This link joins a welding robot's shoulder and elbow drives. Origin: shoulder axis, at that drive's face; z along the link, x forward, y toward the drives, angles from x to z.

- Shoulder: 134 x 4 mm spigot, twelve M10 on 104 mm from 15°, 6 mm dowel at 90°. Peak 1,900 N m.
- Elbow, z 614, y 38: 100 x 3 mm spigot, nine M8 on 76 mm from 10°, 6 mm dowel at 110°. Peak 610 N m.
- The shoulder drive is 160 mm across from y 7 and 190 from y 30, screw heads included; the elbow drive is 118 from y 45. Housings from y 54 and y 63; the elbow's has a lug that reaches to y 44 and swings round its axis, 90 mm out, to the stop named below. Screws, and M10x1 grease plugs on both axes, go in from outside.
- Overrun: 30 mm buffers hit the edges at x −113, z 124 and x 83, z 109, both y 15, with 60 kN. A stop at x 37, y 40, z 492 (28 mm spigot, M10) takes 27 kN sideways.
- A 34 mm conduit runs along it, shielded from spatter.
- Zero marks: 5 mm slots, open outward, match those in the housings at x 102.5, z 0 and x −83, z 614.

Build 300 a year.

The link must be stiff, hide a conduit and survive 60 kN on its edges. A cored sand casting in ductile iron does all three, and 300 a year suits a pattern. Aluminium would be lighter but less than half as stiff in the same outline.

The middle is a closed box about 182 by 101 mm with walls of nominally 7 mm. At 1,900 N m it sees roughly 10 MPa; the ends, opened for conduit and screws, still need a test. The box bows away from the drives, so the conduit runs inside, held by a clip near each end.

Where the buffers strike, the walls swell inward to about 16 mm and run out in an arc. The hubs are 210 and 172 mm across. Their floors, 15 and 13 mm thick, take the screw rings from outside, and recesses on the other side clear the drives. Seats, floors and small pads are milled; most of the skin stays as cast.

The model, in CadQuery:

```python
"""Lower arm. J2 is the shoulder, J3 the elbow. Here y is the brief's y less 168: the shoulder drive's face lies at y = -168."""

import math
import cadquery as cq

SHOULDER_X, SHOULDER_Z = 150, 460
LOWER_ARM = 614
DRAFT = 1.2
STOCK = 3  # on the machined faces of castings
LEAD = 0.8  # lead-in chamfer of seats
X = cq.Vector(1, 0, 0)
Y = cq.Vector(0, 1, 0)
PITCH = {6: 1, 10: 1.5}
CLEARANCE = {8: 9, 10: 11}
TAP_DRILL = {6: 5, 10: 8.5}
DRILL_POINT = math.tan(math.radians(20))  # 140 degree drills


class Cycloid:
    """The arm's side of a two-stage cycloidal reducer with its own main bearings."""

    def __init__(self, seat, output, output_circle, output_n, output_start, output_m, dowel_angle):
        self.seat = seat
        self.output = output
        self.output_circle = output_circle
        self.output_n = output_n
        self.output_start = output_start
        self.output_m = output_m
        self.dowel_angle = dowel_angle


J2_GEAR = Cycloid(seat=54, output=134, output_circle=104, output_n=12, output_start=15, output_m=10, dowel_angle=90)
J3_GEAR = Cycloid(seat=44, output=100, output_circle=76, output_n=9, output_start=10, output_m=8, dowel_angle=110)
DOWEL, DOWEL_L = 6, 16
PLUG_THREAD = 10
PLUG_L = 8
PLUG_SPOT = 18
CLIP_T = 1.5
NOTCH_W = 5
NOTCH_L = 15
J2_SEAT_Y = -114
J2_FACE_Y = J2_SEAT_Y - J2_GEAR.seat
J2_RANGE, J2_OVERRUN = [-90, 155], 2
J2_STOPS = (J2_RANGE[0] - J2_OVERRUN, J2_RANGE[1] + J2_OVERRUN)
J2_LUG_APEX = (93, 335)
J2_BUFFER_Y = -153
J2_LUG_FACES = [(187, 62, -90), (-58, 19, 90)]  # from the apex: heading, where the buffer stands, turn to the face's normal
BUFFER_H = 15
J2_ZERO_R = 102.5
ARM_PARTING, ARM_WALL = -166, 7
HUB2_R, HUB2_IN, HUB2_OUT, HUB2_MOUTH, HUB2_FLOOR = 105, -116, -190, 89, -183
HUB3_R, HUB3_IN, HUB3_OUT, HUB3_FLOOR = 86, -108, -147, -143
ARM_ROWS = [(10, -101, 101, 60, -120, -178, -192), (50, -106, 95, 46, -120, -184, -220), (100, -112, 85, 34, -123, -192, -236), (170, -117, 75, 25, -131, -196, -239),
            (270, -117, 65, 19, -138, -197, -239), (370, -114, 62, 20, -140, -197, -237), (470, -109, 64, 24, -134, -192, -225), (540, -100, 67, 28, -129, -184, -209), (606, -82, 74, 34, -128, -180, -198)]
ARM_CORNER, ARM_CHAMFER_R = 14, 22
STRIKE_PAD_T, STRIKE_PAD_R, STRIKE_PAD_BLEND = 16, 120, 6
LIP_AT, LIP_LOOKS = cq.Vector(0, -196, 552), [(0.18, -0.68, 0.72), (0.22, -0.25, 0.94)]  # the slanted upper mouth and its lip
CUP2 = [(0, -161.5), (68.5, -161.5), (69.5, -163), (83, -163, 2), (84, -142, 3), (97, -141, 3), (98, HUB2_IN + 4), (0, HUB2_IN + 4)]  # radius, y
CUP3 = [(0, -124.5), (51.5, -124.5), (52.5, -126), (62, -126, 2), (63, -119), (76, -118, 2), (77, HUB3_IN + 4), (0, HUB3_IN + 4)]
J3_FACE_Y = -130
CLIP_SEATS = [cq.Vector(47, -194, 57), cq.Vector(31, -152, LOWER_ARM - 50)]
CLIP_M, CLIP_SCREW_L = 6, 10
HOLD_HOLE, HOLD_SPOTS = 6.6, [(way * x, z) for x, z in ((55, -55), (49, LOWER_ARM + 49)) for way in (1, -1)]  # the arm is screwed down through them for milling
ARM_PORTS = [(cq.Vector(0, HUB2_FLOOR, 0), 18), (cq.Vector(0, HUB3_FLOOR, LOWER_ARM), 16)]
STOP_D = 28
STOP_BOSS = 44
STOP_SINK = 3
STOP_WALL = 14
STOP_M = 10
STOP_AT = cq.Vector(37, -128, 492)
J3_ZERO_R = 83
NOTCH_DEPTH = 4
ARM_NOTCHES = [(cq.Vector(J2_ZERO_R, HUB2_IN, 0), X), (cq.Vector(-J3_ZERO_R, HUB3_IN, LOWER_ARM), -X)]  # where, and the way they open


def swung(v, angle):
    """A vector turned in the side view, from x toward z."""
    c, s = math.cos(math.radians(angle)), math.sin(math.radians(angle))
    return cq.Vector(v.x * c - v.z * s, v.y, v.x * s + v.z * c)


def rounded(sketch, corners):
    """The closed outline through corners (u, v), or (u, v, corner radius)."""
    for k, (a, b, c) in enumerate(zip(corners[-1:] + corners[:-1], corners, corners[1:] + corners[:1])):
        start = at = cq.Vector(b[0], b[1])
        radius = b[2] if len(b) > 2 else 0
        if radius:
            back = (cq.Vector(a[0], a[1]) - at).normalized()
            on = (cq.Vector(c[0], c[1]) - at).normalized()
            half = back.getAngle(on) / 2
            start = at + back * (radius / math.tan(half))
            middle = at + (back + on).normalized() * (radius / math.sin(half) - radius)
            end = at + on * (radius / math.tan(half))
        sketch = sketch.lineTo(start.x, start.y) if k else sketch.moveTo(start.x, start.y)
        if radius:
            sketch = sketch.threePointArc((middle.x, middle.y), (end.x, end.y))
    return sketch.close()


def turned(profile, at, out):
    """The solid that a profile gives about out (along y): (radius, height), or (radius, height, corner radius)."""
    plane = cq.Plane(at, X, X.cross(out))
    return rounded(cq.Workplane(plane), profile).revolve(360, (0, 0, 0), (0, 1, 0))


def rod(at, out, d, low, high):
    return cq.Solid.makeCylinder(d / 2, high - low, at + out * low, out)


def seat(at, out, d, depth, lead=LEAD):
    """A machined round seat with its mouth at at. lead: chamfer."""
    r = d / 2
    return turned([(0, -depth), (r, -depth), (r, -lead), (r + lead, 0), (0, 0)], at, out)


def tapped_hole(at, out, m, depth):
    r, core = m / 2, TAP_DRILL[m] / 2
    drill_depth = depth + 2 * PITCH[m]
    return turned([(0, 0), (r, 0), (r, -depth), (core, -depth), (core, -drill_depth), (0, -drill_depth - DRILL_POINT * core)], at, out)


def output_holes(gear, floor, face, z):
    """Clearance holes for the screws into the reducer's output."""
    return (
        cq.Workplane("XZ", origin=(0, face + 1, z))
        .polarArray(gear.output_circle / 2, gear.output_start, 360, gear.output_n)
        .circle(CLEARANCE[gear.output_m] / 2)
        .extrude(face - floor + 2)
    )


def dowel_hole(gear, face, z):
    """Reamed for half of a dowel's length, and drilled a little further."""
    angle = math.radians(gear.dowel_angle)
    at = cq.Vector(gear.output_circle / 2 * math.cos(angle), face, z + gear.output_circle / 2 * math.sin(angle))
    r, core = (DOWEL + 0.02) / 2, (DOWEL - 0.2) / 2
    reamed, depth = DOWEL_L / 2 + 1, DOWEL_L / 2 + 2.5
    return turned([(0, 0), (r, 0), (r, -reamed), (core, -reamed), (core, -depth), (0, -depth - DRILL_POINT * core)], at, Y)


def grease_port(at, depth):
    """Spot face, M10x1 thread and the passage into the grease chamber."""
    spot, r, core = PLUG_SPOT / 2, PLUG_THREAD / 2, (PLUG_THREAD - 1) / 2
    return turned([(0, 8), (spot, 8), (spot, 0), (r, 0), (r, -PLUG_L - 2), (core, -PLUG_L - 2), (core, -depth), (0, -depth - DRILL_POINT * core)], at, -Y)


def zero_notch(at, way):
    """One half of an axis's zero mark, open toward way: at zero a gauge pin lies in both halves."""
    return (
        cq.Workplane(cq.Plane(at - Y * NOTCH_DEPTH, way, Y))
        .center(NOTCH_L / 2, 0)
        .slot2D(NOTCH_L + NOTCH_W, NOTCH_W)
        .extrude(NOTCH_DEPTH + 1)
    )


def arm_section(row, wall=0):
    z, rear, front, bevel, inner, knee, outer = row
    lean = math.tan(math.radians(DRAFT + 0.6))
    if wall:
        corners = [(rear + wall + 2, outer + wall, 9), (bevel - wall / 2, outer + wall, 9), (front - wall - 1, knee + wall / 2, 9),
                   (front - wall - 1, inner - wall, 9), (rear + wall + 2, inner - wall, 9)]
    else:
        corners = [(rear, ARM_PARTING), (rear + lean * (ARM_PARTING - outer), outer, ARM_CORNER), (bevel, outer, ARM_CHAMFER_R), (front - lean * (ARM_PARTING - knee), knee, ARM_CORNER),
                   (front, ARM_PARTING), (front - lean * (inner - ARM_PARTING), inner, ARM_CORNER), (rear + lean * (inner - ARM_PARTING), inner, ARM_CORNER)]
    return rounded(cq.Workplane("XY", origin=(0, 0, z)), corners).val()


def hub(radius, z, inner, outer, edge):
    """Drawn both ways from the parting with the foundry's draft, its outer edge rounded."""
    at = (0, ARM_PARTING, z)
    away = cq.Workplane("ZX", origin=at).circle(radius).extrude(inner - ARM_PARTING, taper=DRAFT)
    toward = cq.Workplane("XZ", origin=at).circle(radius).extrude(ARM_PARTING - outer, taper=DRAFT)
    return toward.union(away).faces("<Y").edges().fillet(edge)


def lower_arm_body():
    boss = cq.Workplane("ZX", origin=(STOP_AT - Y * 12).toTuple()).circle(STOP_BOSS / 2).extrude(14, taper=DRAFT)
    return (
        cq.Workplane(obj=cq.Solid.makeLoft([arm_section(row) for row in ARM_ROWS]))
        .union(hub(HUB2_R, 0, HUB2_IN, HUB2_OUT, 6))
        .union(hub(HUB3_R, LOWER_ARM, HUB3_IN, HUB2_OUT, 6))
        .union(boss)
        .cut(turned(CUP2, cq.Vector(0, 0, 0), Y))
        .cut(turned(CUP3, cq.Vector(0, 0, LOWER_ARM), Y))
    )


def lower_arm_core():
    core = cq.Workplane(obj=cq.Solid.makeLoft([arm_section(row, ARM_WALL) for row in ARM_ROWS[1:]]))

    # thick pads where the arm strikes the buffers
    for (heading, far, turn), stop in zip(J2_LUG_FACES, J2_STOPS):
        spot = cq.Vector(J2_LUG_APEX[0], J2_BUFFER_Y, J2_LUG_APEX[1]) + swung(X * far, heading)
        out = swung(cq.Vector(math.cos(math.radians(DRAFT)), -math.sin(math.radians(DRAFT)), 0), heading + turn)
        centre = swung(spot + out * (BUFFER_H + STRIKE_PAD_T - STRIKE_PAD_R) - cq.Vector(SHOULDER_X, 0, SHOULDER_Z), stop)
        core = core.cut(rod(centre, Y, 2 * STRIKE_PAD_R, -100, 50))
    core = core.faces("%CYLINDER").edges().fillet(STRIKE_PAD_BLEND)

    core = core.cut(rod(cq.Vector(0, HUB2_FLOOR - 2, 0), Y, 2 * HUB2_R + 2, 0, 90))
    core = core.cut(rod(cq.Vector(0, HUB3_OUT, LOWER_ARM), Y, 2 * HUB3_R, 0, 60))
    core = core.union(turned([(0, 0), (HUB2_MOUTH - 5, 0), (HUB2_MOUTH, 4), (HUB2_MOUTH + 2, 80), (0, 80)], cq.Vector(0, HUB2_FLOOR - STOCK, 0), -Y))

    mouth = cq.Workplane("XY", origin=(-120, HUB3_OUT - 113, LOWER_ARM - 130)).box(240, 113, 240, centered=False)
    for way in LIP_LOOKS:
        mouth = mouth.intersect(rod(LIP_AT, cq.Vector(*way).normalized(), 520, 0, 200))
    core = core.union(mouth)
    core = core.union(rod(cq.Vector(0, HUB3_OUT, LOWER_ARM), -Y, 2 * (HUB3_R - ARM_WALL - 2), 0, 50))

    for p in CLIP_SEATS:
        core = core.cut(rod(p, -Y, 16, -14, 2))
    return core.cut(rod(STOP_AT, -Y, 2 * STOP_M + 4, 0, STOP_SINK + STOP_WALL))


arm = lower_arm_body().cut(lower_arm_core())

# seats of the reducers
arm = (
    arm.cut(rod(cq.Vector(0, -164, 0), Y, 140, 0, 3))
    .cut(seat(cq.Vector(0, -164, 0), Y, J2_GEAR.output, 4))
    .cut(rod(cq.Vector(0, -127, LOWER_ARM), Y, 106, 0, 3))
    .cut(seat(cq.Vector(0, -127, LOWER_ARM), Y, J3_GEAR.output, 3))
    .cut(rod(cq.Vector(0, HUB2_FLOOR, 0), -Y, 124, 0, 5))
    .cut(rod(cq.Vector(0, HUB3_FLOOR, LOWER_ARM), -Y, 94, 0, 6))
)

# seat of the elbow's stop
arm = arm.cut(rod(STOP_AT, Y, STOP_BOSS + 4, 0, STOCK)).cut(seat(STOP_AT, Y, STOP_D, STOP_SINK, 0.5))

for p in CLIP_SEATS:
    arm = arm.cut(rod(p, -Y, 18, 0, 4))

arm = arm.cut(output_holes(J2_GEAR, HUB2_FLOOR, J2_FACE_Y, 0))
arm = arm.cut(output_holes(J3_GEAR, HUB3_FLOOR, J3_FACE_Y, LOWER_ARM))

for p in CLIP_SEATS:
    arm = arm.cut(tapped_hole(p, -Y, CLIP_M, CLIP_SCREW_L - CLIP_T + 2 * PITCH[CLIP_M]))
arm = arm.cut(tapped_hole(STOP_AT - Y * STOP_SINK, Y, STOP_M, STOP_WALL + 2.5 * PITCH[STOP_M]))

for at, way in ARM_NOTCHES:
    arm = arm.cut(zero_notch(at, way))

arm = arm.cut(
    cq.Workplane("XZ", origin=(0, HUB3_IN, 0))
    .pushPoints(HOLD_SPOTS)
    .circle(HOLD_HOLE / 2)
    .extrude(HUB3_IN - HUB2_OUT)
)

arm = arm.cut(dowel_hole(J2_GEAR, J2_FACE_Y, 0))
arm = arm.cut(dowel_hole(J3_GEAR, J3_FACE_Y, LOWER_ARM))

for at, depth in ARM_PORTS:
    arm = arm.cut(grease_port(at, depth))

result = arm
```
